Two plastic arms on a hobby robot have to be held parallel and at a fixed distance. Your part is the tie between them; each robot has two.

Measured from the centre line, the arms stand from 12.1 to 19.9 mm on either side, with plain 4.9 mm holes in line. The tie is pushed in by hand, must sit without rattle, and must come out again. Outside each arm the owner may push on one toy beam, 7.8 mm wide with a 4.9 mm hole, so leave room for it. Beyond 30 mm the space isn't yours.

When the robot lands on one wheel, the loaded arm tries to twist away with 616 N mm. This tie, its twin and a cross axle between the same arms share that, so reckon 205 N mm for this one. Twenty a year.

A hand fit without rattle calls for a pin that springs. At its widest each end is 5.0 mm, 0.1 mm over the hole. A 0.8 mm window through the pin, from 13.5 to 23 mm, lets it close up inside the arm. It can't close where it is solid, though: from 12.1 to 13.5 mm, at the shoulder, and from 23 to 24 mm, a bridge that must pass right through the arm. At full size, both would force 5.0 mm of solid nylon into a 4.9 mm hole, which is no hand fit. Nor can the springs close at their roots, right beside the solid. So both solid lengths are 4.8 mm, and the pin swells gently to 5.0 mm only at the middle of the window and near the tip's end.

The window's halves close across it, not along it. Their crests are therefore only 3 mm wide, and beside them the pin stays 4.8 mm. Each half moves in by 0.06 mm, which takes 192 × 1700 MPa × 2.0 mm⁴ / (9.5 mm)³ × 0.06 mm = 46 N. At a friction of 0.3 the pin goes in with 2 × 46 × 0.3 = 28 N, a thumb's push.

The ends run on to 28 mm, which leaves 8.1 mm outside the arm for a 7.8 mm beam. There the tip is bored to 3.2 mm and slit for 4 mm, so it springs as well.

Ribs of 7.4 mm form shoulders 24.2 mm apart, and these set the distance between the arms. The waist is a cross, 4.8 mm over ribs of 1.8 mm. It is the weakest free section: 205 / 6.0 mm³ = 34 MPa, against about 45 for PA12.

The piece is printed in nylon powder lying down. Its springs then bend along the layers and not across them.

CAD program (FreeCAD, mm):

```python
"""Joiner. Two ribbed bushes on a cross-shaped waist. The outer ribs are shoulders between the arms, and a window lets each pin spring in its hole."""

import FreeCAD as App
import Part
from FreeCAD import Vector

PITCH = 8
BEAM_W = 7.8
AXLE_D = 4.8
AXLE_RIB = 1.8
PIN_D, PIN_TIGHT, PIN_BORE, LEAD_IN = 4.8, 5, 3.2, 0.3
JOINER_SLIT = (0.8, 4)
CREST_W = 3  # the pin's crests lie across its window, as its halves can't close along it
JOINER_L, JOINER_D, JOINER_RIB_D, JOINER_RIB_T, JOINER_WINDOW = 7 * PITCH, 6, 7.4, 1.4, (13.5, 23)
ARM_X = 2 * PITCH
ARM_IN = ARM_X - BEAM_W / 2


def cross(length):
    """A cross axle along z, centred on the origin."""
    r, z = AXLE_RIB / 2, -length / 2
    x = AXLE_D / 2 - r
    section = Part.Wire([
        Part.LineSegment(Vector(-x, -r, z), Vector(x, -r, z)).toShape(),
        Part.Arc(Vector(x, -r, z), Vector(x + r, 0, z), Vector(x, r, z)).toShape(),
        Part.LineSegment(Vector(x, r, z), Vector(-x, r, z)).toShape(),
        Part.Arc(Vector(-x, r, z), Vector(-x - r, 0, z), Vector(-x, -r, z)).toShape(),
    ])
    rib = Part.Face(section).extrude(Vector(0, 0, length))
    return rib.fuse(rib.rotated(Vector(0, 0, 0), Vector(0, 0, 1), 90)).removeSplitter()


def turned(profile):
    """A round piece along z from its half section, as (diameter, z)."""
    points = [Vector(d / 2, 0, z) for d, z in profile]
    face = Part.Face(Part.makePolygon(points + points[:1]))
    return face.revolve(Vector(0, 0, 0), Vector(0, 0, 1), 360)


# The pin is tight only where it springs; its solid lengths pass freely through the hole
JOINER_HALF = [(PIN_TIGHT - 2 * LEAD_IN, JOINER_L / 2), (PIN_TIGHT, JOINER_L / 2 - LEAD_IN), (PIN_D, JOINER_L / 2 - JOINER_SLIT[1] + LEAD_IN), (PIN_D, ARM_IN), (JOINER_RIB_D, ARM_IN), (JOINER_RIB_D, ARM_IN - JOINER_RIB_T), (JOINER_D, ARM_IN - JOINER_RIB_T),
               (JOINER_D, PITCH / 2 + JOINER_RIB_T), (JOINER_RIB_D, PITCH / 2 + JOINER_RIB_T), (JOINER_RIB_D, PITCH / 2)]


def slit_pin(half, slit_size):
    """A pin with a bored and slit spring end."""
    end = half[0][1]
    width, depth = slit_size
    pin = turned([(0, end), *half, (0, half[-1][1])])
    bore = Part.makeCylinder(PIN_BORE / 2, depth, Vector(0, 0, end - depth))
    slit = Part.makeBox(2 * PIN_D, width, 2 * depth, Vector(-PIN_D, -width / 2, end - depth))
    return pin.cut(bore).cut(slit).removeSplitter()


near, far = JOINER_WINDOW
reach, sunk = (far - near) / 2, 2 * PIN_D - PIN_TIGHT  # each crest rises out of the pin from below its surface
crest = turned([(0, reach), (sunk, reach), (PIN_TIGHT, 0), (sunk, -reach), (0, -reach)])
crest = crest.common(Part.makeBox(2 * PIN_D, CREST_W, 4 * reach, Vector(-PIN_D, -CREST_W / 2, -2 * reach)))
crest.translate(Vector(0, 0, (near + far) / 2))

window = Part.makeBox(JOINER_SLIT[0], 2 * PIN_D, far - near, Vector(-JOINER_SLIT[0] / 2, -PIN_D, near))
bush = slit_pin(JOINER_HALF, JOINER_SLIT).fuse(crest).removeSplitter().cut(window)

joiner = cross(PITCH).multiFuse([bush, bush.mirror(Vector(0, 0, 0), Vector(0, 0, 1))])

result = joiner.removeSplitter()
Part.show(result)
```
